- Lower axle of a servo's output gear. It also turns the angle sensor and serves as the axle of a free-running gear.
- Heights from its lower end:
  - 0 to 2.25 mm: the sensor's plastic rotor, with a D-shaped hole 1.30 mm across and its flat 0.485 mm from the axis. It must follow without lost motion.
  - 3.2 to 5.05 mm: a fixed bronze bush, bore 1.35 mm.
  - 5.25 to 8.0 mm: a steel gear, bore 1.35 mm, up to 1,200 rpm.
  - 8.05 to 11.8 mm: a blind hole in the brass output gear, 1.315 mm across. A 1 mm radial peg in that gear ends 0.5 mm from the axis, at height 11.4.
- Load: up to 38 N sideways at the bush.
- Lightly greased. 100,000 a year.

The side load governs. From the middle of the bush to the output gear is 3.9 mm, so 38 N bends the shaft with 148 N mm. At 1.33 mm diameter that is 148 / 0.231 = 640 MPa. Mild steel would stay bent, so the shaft is 100Cr6, hardened, which also suits the gear spinning on it.

One diameter serves all four neighbours: 0.02 mm of play in the bush and the free gear, a press in the output gear and in the rotor. That allows a plain length of wire, faced, chamfered, hardened and then ground centreless.

Two flats, both 0.5 mm from the axis and on the same side, are ground in one holding so that sensor and output stay aligned. The lower, 2.5 mm long, turns the rotor. The upper, 1.2 mm long, lies against the peg and keys the shaft. Chamfers of 0.3 mm lead it into both presses.

CAD program (CadQuery, mm):

```python
"""Sensor shaft."""

import cadquery as cq

LEAD_IN = 0.3
LAST_WHEEL_Z = 3.95  # the output gear's stage
DECK_T = 0.9
RUN = 0.02
SENSOR_BORE = 1.35
SENSOR_D, SENSOR_DEPTH = SENSOR_BORE - RUN, 3.75
SENSOR_FLAT, ROTOR_FLAT_L, KEY_FLAT_L = 0.5, 2.5, 1.2  # from the axis; one flat turns the potentiometer, the peg keys the other
POT_H = 3.2
SENSOR_L = POT_H + DECK_T + LAST_WHEEL_Z + SENSOR_DEPTH

shaft = cq.Workplane("XY").circle(SENSOR_D / 2).extrude(SENSOR_L).faces("<Z or >Z").edges().chamfer(LEAD_IN)
for z, length in ((0, ROTOR_FLAT_L), (SENSOR_L - KEY_FLAT_L, KEY_FLAT_L)):
    flat = (
        cq.Workplane("XY", origin=(SENSOR_FLAT + SENSOR_D / 2, 0, z))
        .rect(SENSOR_D, SENSOR_D)
        .extrude(length)
    )
    shaft = shaft.cut(flat)

result = shaft
```
